A touch screen's arm swivels on a fixed post and is held by friction. A stack of disc springs, 25 mm outside and 12.2 mm inside, presses with 760 N on a fibre washer of 25 mm outside and 12.4 mm inside diameter, which turns with the arm. Something must stand still between the two, so that the sliding happens on the fibre and the springs and the screw above them never feel the torque, about 2.1 N m. The post's neck there is 12 mm in diameter, with two flats 10 mm apart. All of it lies in a round well of 26 mm diameter, where 2 to 3 mm of height are free for this part. 200 a year.

The part has to slide on one face, carry the springs on the other and be keyed to the post, so a flat washer with a shaped hole is enough. I laser cut it from 2 mm stainless 304 and tumble it, because a burr would plough the fibre. Stainless keeps that face free of rust without a coat that would rub off.

The outside is 25 mm, like the springs and the fibre washer, and leaves 0.5 mm all round in the well. The hole is 12.2 mm with flats 10.2 mm apart, so it drops over the neck with 0.1 mm on each side.

The torque bears on opposite corners of the flats, 6.6 mm apart: 2.1 / 0.0066 = 320 N on each. Over 2 mm of thickness and some 1.5 mm of contact that is about 107 MPa, which 304 carries.

The model, in OpenSCAD:

```openscad
// Swivel key washer. Stands still on the post's flats, so that the friction washer slides on it, and no torque reaches the springs or the screw.

$fn = 96;

SWIVEL_NECK = 12;
SWIVEL_FLATS = 10;
KEY_WASHER_T = 2;
SWIVEL_SPRING_D = 25;
eps = 0.01;

// What is milled off both sides of the post's neck.
module swivel_flats(room = 0) {
    for (side = [0, 1])
        mirror([side, 0])
            translate([SWIVEL_FLATS / 2 + room, -SWIVEL_NECK])
                square([SWIVEL_NECK - SWIVEL_FLATS / 2 - room, 2 * SWIVEL_NECK]);
}

difference() {
    cylinder(d = SWIVEL_SPRING_D, h = KEY_WASHER_T);
    translate([0, 0, -eps])
        linear_extrude(KEY_WASHER_T + 2 * eps)
            difference() {
                circle(d = SWIVEL_NECK + 0.2);
                swivel_flats(0.1);
            }
}
```
